- Where: the top of the blower compartment at the tail of a robot vacuum's bin. Coordinates from the robot's centre at floor level: x across, y to the tail, z up.
- Compartment rim at z = 74; side walls' inner faces at x = ±65.7. Its outside at the rim, which the cover follows: x = ±67.7 as far as y = 122, ±69.5 at y = 141, ±73.5 at y = 147.6, then round the tail in an arc of 164.9 mm radius about the robot's centre. The robot's shell has ribs at z = 77.
- Screw bosses end at z = 24, at (±52, 103) and (±44, 132). On the front two lie lugs of the bin, 2.4 mm thick, to be clamped. Above them, the bin has 9.6 mm eyes just under the rim. Screws: 2.6 × 12 mm.
- The bin lid's hinge pins, 2.8 mm across, lie at y = 99.5, z = 72.4, x = ±38.5 to ±42.5, in seats open upward. They must stay there. The lid's knuckles, x = ±35.5 to ±38.5, swing by 94 degrees.
- A latch key, 30 × 11 mm at y = 152, and its hook, 16 × 5 mm at y = 139.5, move vertically through the cover.
- Two contacts, 10 × 16 × 0.3 mm, lie flush at (±13, 120). Each has a tab 4 mm wide bent down at both sides.
- 60,000 a year.

The cover closes the compartment, and two of its four screws can also hold the bin and blower housing together. I mould it in ABS as a 2 mm plate with its top at 76 mm, 1 mm under the shell's ribs.

Four hollow columns reach down to the bosses. Short 12 mm screws sit at their feet, and the screwdriver goes in from above. The front columns end at 26.4 mm and clamp the bin's lugs. They taper from 9.4 mm at the top to 8.4 mm, and so also stand in the bin's eyes and locate it.

The plate's front edge lies at y = 97.8, over the hinge pins. Their tops are at 73.8 mm, so they have 0.2 mm of play and cannot lift out. Two notches let the lid's knuckles swing.

The latch's openings have 0.25 mm of clearance on each side and guide it. The contacts lie in pockets 0.3 mm deep, with slots for their tabs. Two short ribs inside the side walls keep the plate in line.

The model, in OpenSCAD:

```openscad
// Fan cover.

$fn = 96;

DRAFT = 0.6;
WALL = 2.0;
CLEAR = 2.9;
BODY_R = 165;
BELLY_Z = 10;
TOP_Z = 85.5;
EAR_T = 2.4;
BIN_WIDE = 67;
BIN_Y = [-7, 73.3, 80.2, 95];
FAN_Y = 96.5;
BIN_TAIL = [[BIN_WIDE, 122], [68.8, 141], [80, 160]];
BIN_TOP = 74;
LID_HINGE = [99.5, 72.4];
KNUCKLE_X = [35.5, 38.5];
COVER_Y = 97.8;
FAN_SCREWS = [[52, 103], [44, 132]];
FAN_BOSS_Z = 24;
LATCH_Y = 152;
LATCH_KEY = [30, 11];
LATCH_HOOK = [16, 137, 142];
CONTACT_X = 13;
CONTACT_Y = 120;
CONTACT_W = 10;
CONTACT_L = 16;
CONTACT_T = 0.3;
CONTACT_TAB = [4, 6];

BIN_LEAN = (BIN_TOP - BELLY_Z) * tan(DRAFT);  // by which its walls stand further out at the top
FAN_LUGS = [EAR_T, 0];  // the front two clamp the bin's lower lugs
eps = 0.01;

function symmetric(points) =
    concat(points, [for (k = [len(points) - 1:-1:0]) [-points[k][0], points[k][1]]]);

function tail_plan(grow) =
    concat([for (p = BIN_TAIL) [p[0] + grow, p[1] - 0.3 * grow]],
           [[BIN_TAIL[2][0] + grow, 180]]);

module both() {
    children();
    mirror([1, 0, 0]) children();
}

module patch(at, length, width, r = 0) {
    translate(at)
        if (r > 0)
            offset(r = r) square([length - 2 * r, width - 2 * r], center = true);
        else
            square([length, width], center = true);
}

module prism(z0, z1) {
    translate([0, 0, z0]) linear_extrude(z1 - z0) children();
}

// A round boss or hole, d across at z0. It narrows on the way up by lean degrees a side, and widens if that is negative.
module post(at, d, z0, z1, lean = DRAFT) {
    translate([at[0], at[1], z0])
        cylinder(h = z1 - z0, r1 = d / 2, r2 = d / 2 - (z1 - z0) * tan(lean));
}

module pin(at, d, z0, z1) {
    post(at, d, z0, z1, 0);
}

module block(x0, x1, y0, y1, z0, z1) {
    translate([x0, y0, z0]) cube([x1 - x0, y1 - y0, z1 - z0]);
}

// A wall along y, thick at its top and thicker at its foot.
module rib(x, y0, y1, thick, top, foot) {
    grow = 2 * (foot - top) * tan(DRAFT);
    length = y1 - y0;
    translate([x, (y0 + y1) / 2, top])
        linear_extrude(foot - top, scale = [(thick + grow) / thick, (length + grow) / length])
            square([thick, length], center = true);
}

module fan_plan(grow) {
    polygon(symmetric(concat([[BIN_WIDE + grow, FAN_Y - grow]], tail_plan(grow))));
}

module latch_plans(grow) {
    patch([0, LATCH_Y], LATCH_KEY[0] + 2 * grow, LATCH_KEY[1] + 2 * grow, 3);
    patch([0, (LATCH_HOOK[1] + LATCH_HOOK[2]) / 2],
          LATCH_HOOK[0] + 2 * grow, LATCH_HOOK[2] - LATCH_HOOK[1] + 2 * grow);
}

module plate() {
    difference() {
        intersection() {
            post([0, 0], 2 * BODY_R - 0.2, BIN_TOP, BIN_TOP + WALL, 20, $fn = 720);
            prism(0, TOP_Z) fan_plan(BIN_LEAN);
            block(-90, 90, COVER_Y, 170, 0, TOP_Z);
        }
        both()
            block(KNUCKLE_X[0] - 0.4, KNUCKLE_X[1] + 0.4, BIN_Y[3], LID_HINGE[0] + 4.2, BIN_TOP - eps, TOP_Z);
    }
}

// Closes the fan housing, guides the latch and carries the blower's two contacts.
module fan_cover() {
    difference() {
        union() {
            plate();
            // bosses and ribs run on into the plate
            both() {
                for (k = [0, 1])
                    post(FAN_SCREWS[k], 8.4, FAN_BOSS_Z + FAN_LUGS[k], BIN_TOP + WALL / 2, -DRAFT);
                rib(BIN_WIDE - 2.3, 108, 120, 1.4, BIN_TOP - 2.5, BIN_TOP + WALL / 2);
            }
        }

        // fan screws and their counterbores
        both()
            for (k = [0, 1]) {
                post(FAN_SCREWS[k], 5.4, FAN_BOSS_Z + FAN_LUGS[k] + WALL, BIN_TOP + 3, -DRAFT);
                pin(FAN_SCREWS[k], CLEAR, 0, BIN_TOP);
            }

        // latch
        prism(BIN_TOP - eps, TOP_Z) latch_plans(0.25);

        // contacts: a shallow seat each, with a slot for the tab on either side
        both() {
            prism(BIN_TOP + WALL - CONTACT_T, TOP_Z)
                patch([CONTACT_X, CONTACT_Y], CONTACT_W + 0.3, CONTACT_L + 0.3);
            for (k = [1, -1])
                prism(BIN_TOP - eps, TOP_Z)
                    patch([CONTACT_X + k * (CONTACT_W - CONTACT_T) / 2, CONTACT_Y], 1.2, CONTACT_TAB[0] + 0.6);
        }
    }
}

fan_cover();
```
